- Small flush panel for two 230 V circuit-breaker switches at the front of a cabinet.
- Datum: middle of its opening, 150 wide × 347 high.
- Behind the opening's top and bottom lie steel strips 25 high, 1.5 back from the cabinet's face, tapped M4 at x = ±62.5, z = ±161.
- Switches: snap-in, cut-out 20 × 48, bezel 24 × 52, for sheet 1.5 thick.
- One switch wears a clear collar, 58 × 104 outside, glued to the face with its middle 20 above the switch's.
- Behind, an insulating shroud covers the terminals; its room runs from x = -72 to 57 and z = 35 to 99.
- The panel must take a welded earth stud.
- Load: a finger's push. 12 a year, grey like its neighbours.

The switches' catches ask for 1.5 mm, and the strips lie 1.5 mm back, so a flat sheet of that gauge ends flush. It needs no folded edges: the strips back it at both ends, and only a finger presses on it. DC01 takes both the earth stud's weld and the powder coat.

I cut it to 146 × 343 mm, with a 2 mm gap all round.

The free choice is where the switches go. Their height is z = 67, the middle of the shroud's room. Side by side at x = ±36, their bodies reach ±46 and stay inside the shroud. The collar on the right then spans x = 7 to 65. That is within the panel and 31 mm from the other bezel, so a finger reaches the open switch freely. Its top at z = 139 clears the upper screw heads.

CAD program (build123d, mm):

```python
"""Mains switch panel, drawn lying flat about the middle of its opening: y here is the brief's z, and the front face looks up from z = 0."""

from functools import cache
from build123d import *

CUT = Mode.SUBTRACT
UP = Vector(0, 0, 1)


def span(start, size):
    return tuple(sorted((start, start + size)))


def grid(us, vs):
    return [(u, v) for u in us for v in vs]


def spread(count, pitch, middle=0):
    return [middle + (k - (count - 1) / 2) * pitch for k in range(count)]


FLOOR_GAP, DECK, HEIGHT = 15, 442, 2240
RAIL = 40
STRIP_W = 25
SKIN = 1.5
PANEL_GAP = 2
SILL_Z = span(FLOOR_GAP, RAIL)
DECK_Z = span(DECK, -RAIL)
TOP_Z = span(HEIGHT, -RAIL)
BASE_Z, UPPER_Z, TALL_Z = (SILL_Z[1], DECK_Z[0]), (DECK, TOP_Z[0]), (SILL_Z[1], TOP_Z[0])  # openings between rails
BASE_H, UPPER_H, TALL_H = (z[1] - z[0] for z in (BASE_Z, UPPER_Z, TALL_Z))
CLEARANCE = {3: 3.4, 4: 4.5, 5: 5.5, 6: 6.6, 8: 9, 10: 11}
NARROW_BAY = 150
NARROW_SPOTS = grid(spread(2, NARROW_BAY - STRIP_W), spread(2, BASE_H - STRIP_W))
BREAKER_CUT, BREAKER_SPOTS = (20, 48), grid(spread(2, 72), [67])


def slab(w, h, z, spots=((0, 0),), mode=Mode.ADD, corner=0):
    """Rectangles about the spots, over the range z."""
    if corner:
        with BuildSketch(Plane.XY.offset(min(z))) as outline:
            with Locations(*spots):
                RectangleRounded(w, h, corner)
        extrude(outline.sketch, abs(z[1] - z[0]), dir=UP, mode=mode)
    else:
        with Locations(*[(u, v, sum(z) / 2) for u, v in spots]):
            Box(w, h, abs(z[1] - z[0]), mode=mode)


def disc(d, z, spots=((0, 0),), mode=Mode.ADD):
    """Circles about the spots, over the range z."""
    with Locations(*[(u, v, sum(z) / 2) for u, v in spots]):
        Cylinder(d / 2, abs(z[1] - z[0]), mode=mode)


def narrow_panel(cut, spots):
    with BuildPart() as part:
        slab(NARROW_BAY - 2 * PANEL_GAP, BASE_H - 2 * PANEL_GAP, (-SKIN, 0))
        slab(*cut, (-SKIN, 0), spots, CUT)
        disc(CLEARANCE[4], (-SKIN, 0), NARROW_SPOTS, CUT)
    return part.part


@cache
def make_mains_switch_panel():
    return narrow_panel(BREAKER_CUT, BREAKER_SPOTS)


result = make_mains_switch_panel()
```
